- It touches the work: bar of 20 to 100 mm, discs of 100 to 225 mm from outside, rings of 90 to 200 mm from inside. One piece does it all by being turned end for end.
- Datum: chuck's face z = 0, x from the carrier's centre, which travels from 55 to 107.5 mm radius. Four work together, 90° apart, and meet in the middle when closed.
- Carrier: 26.96 mm wide, top at z 0.5. Cross tenon 21.96 mm wide, up to z 5.5. Lengthwise groove 12 mm wide, floor z -2.5. M8 threads at x ±34, down to z -13.5.
- Nothing may stand above z 60.
- Up to 20.5 kN, radially.
- Abrasive chips, daily use.
- 8,000 a year.

Travel alone does not cover the discs, so the jaw has two risers, at x -14 and x 22, between levels at 17, 31 and 45 mm. The smallest disc is 2 × (55 - 13.8) = 82.4 mm and the largest 2 × (107.5 + 22.2) = 259 mm. The ends are bevelled at 45° to 13 mm wide noses, so four jaws can close on thin bar.

Noses and risers are arcs about centres 77.8 mm from the jaw's middle. With the tall end inward, one jaw setting therefore trues the tall nose and both risers. A flat, 0.2 mm deep on each riser, grips discs.

It is forged in 16MnCr5, milled, and case-hardened against wear. A 22 mm cross groove takes the load from the tenon. The screw seats, at z 8.5 and z 33.5, let stock M8×20 and M8×45 screws reach the same depth, so either end fits either thread.

The model, in CadQuery:

```python
"""Top jaw."""

import cadquery as cq

GUIDE_PLAY = 0.04
SLOT_W = 27
TEE_W = 28
JAW_R, JAW_L, JAW_W = 55.5, 97, SLOT_W - GUIDE_PLAY
NOSE_W, NOSE_R, NOSE_CHAMFER = 13, 30, 1  # the hollow gripping face between two 45 degree bevels
NOSE_X = JAW_L / 2 + (NOSE_R**2 - (NOSE_W / 2) ** 2) ** 0.5
JOINT_Z, TENON_W, TENON_Z = 0.5, 22, 5.5
TONGUE_W, TONGUE_Z, JOINT_PLAY, JOINT_GAP = 12, -2, 0.04, 0.5
NECK_W, NECK_T = 3, 0.3  # grinding reliefs beside the tongue
LOW_Z, MID_Z, TALL_Z = 17, 31, 45
RISERS = ((-14, LOW_Z, MID_Z, 2), (22, MID_Z, TALL_Z, 1))  # x, foot, top, chamfer
UNDERCUT = 2.5
FLAT_T = 0.2  # a flat on each riser's crown grips discs, and is trued with the tall steps outward
LANDS, LAND_DROP = ((24, LOW_Z), (55, MID_Z)), 0.5  # each step is relieved inside this radius
SERRATION_Z, SERRATION_PITCH, SERRATIONS, SERRATION_W, SERRATION_T = 10.5, 3.5, 10, 1.2, 0.6
SCREW_X, SCREW_SEATS, COUNTERBORE_D = 34, (8.5, 33.5), 14
M8_CLEAR = 9


def serrations(low, high):
    """Heights of the serration grooves on a face between two levels."""
    return [z for k in range(SERRATIONS) if low < (z := SERRATION_Z + k * SERRATION_PITCH) < high]


def plan(z):
    """Outline of the jaw at a level."""
    end, side, nose = JAW_L / 2, JAW_W / 2, NOSE_W / 2
    bevel = side - nose
    return (
        cq.Workplane(origin=(0, 0, z))
        .moveTo(-end, -nose)
        .lineTo(-end + bevel, -side)
        .lineTo(end - bevel, -side)
        .lineTo(end, -nose)
        .threePointArc((NOSE_X - NOSE_R, 0), (end, nose))
        .lineTo(end - bevel, side)
        .lineTo(-end + bevel, side)
        .lineTo(-end, nose)
        .threePointArc((NOSE_R - NOSE_X, 0), (-end, -nose))
        .close()
    )


jaw = plan(JOINT_Z).extrude(LOW_Z - JOINT_Z)

# Two steps with round risers, each with a flat on its crown
for x, foot, top, bevel in RISERS:
    riser = cq.Workplane(origin=(NOSE_X, 0, foot)).circle(NOSE_X - x).extrude(top - foot)
    step = plan(foot).extrude(top - foot).intersect(riser)
    step = step.faces(">Z").edges(None if top == TALL_Z else "<X").chamfer(bevel)
    for heights, width in (([foot], UNDERCUT), (serrations(foot + UNDERCUT, top), SERRATION_W)):
        for z in heights:
            step = step.cut(
                cq.Workplane(origin=(NOSE_X, 0, z))
                .circle(NOSE_X - x + SERRATION_T)
                .circle(NOSE_X - x - SERRATION_T)
                .extrude(width)
            )
    step = step.cut(
        cq.Workplane(origin=(x, 0, foot)).rect(2 * FLAT_T, JAW_W).extrude(top - foot)
    )
    jaw = jaw.union(step)

for radius, z in LANDS:
    jaw = jaw.cut(cq.Workplane(origin=(-JAW_R, 0, z)).circle(radius).extrude(-LAND_DROP))

# Hollow and both bevels of the low nose
low = LOW_Z - LAND_DROP
jaw = jaw.edges(
    cq.selectors.BoxSelector((-JAW_L / 2 - 1, -JAW_W, low - 0.1), (-43, JAW_W, low + 0.1))
).chamfer(NOSE_CHAMFER)

for x, top in ((-NOSE_X, LOW_Z), (NOSE_X, TALL_Z)):
    for z in serrations(JOINT_Z, top):
        jaw = jaw.cut(
            cq.Workplane(origin=(x, 0, z)).circle(NOSE_R + SERRATION_T).extrude(SERRATION_W)
        )

# Tongue and cross groove
jaw = jaw.cut(
    cq.Workplane(origin=(0, 0, JOINT_Z)).rect(JAW_L, TONGUE_W + 2 * NECK_W).extrude(NECK_T)
)
tongue_h = JOINT_Z + NECK_T - TONGUE_Z
tongue = plan(TONGUE_Z).extrude(tongue_h).intersect(
    cq.Workplane(origin=(0, 0, TONGUE_Z)).rect(JAW_L, TONGUE_W - JOINT_PLAY).extrude(tongue_h)
)
jaw = jaw.union(tongue).cut(
    cq.Workplane(origin=(0, 0, TENON_Z + JOINT_GAP)).rect(TENON_W, TEE_W).extrude(-TALL_Z)
)

for x, seat in zip((-SCREW_X, SCREW_X), SCREW_SEATS):
    jaw = (
        jaw.copyWorkplane(cq.Workplane(origin=(0, 0, TALL_Z)))
        .pushPoints([(x, 0)])
        .cboreHole(M8_CLEAR, COUNTERBORE_D, TALL_Z - seat)
    )

result = jaw
```
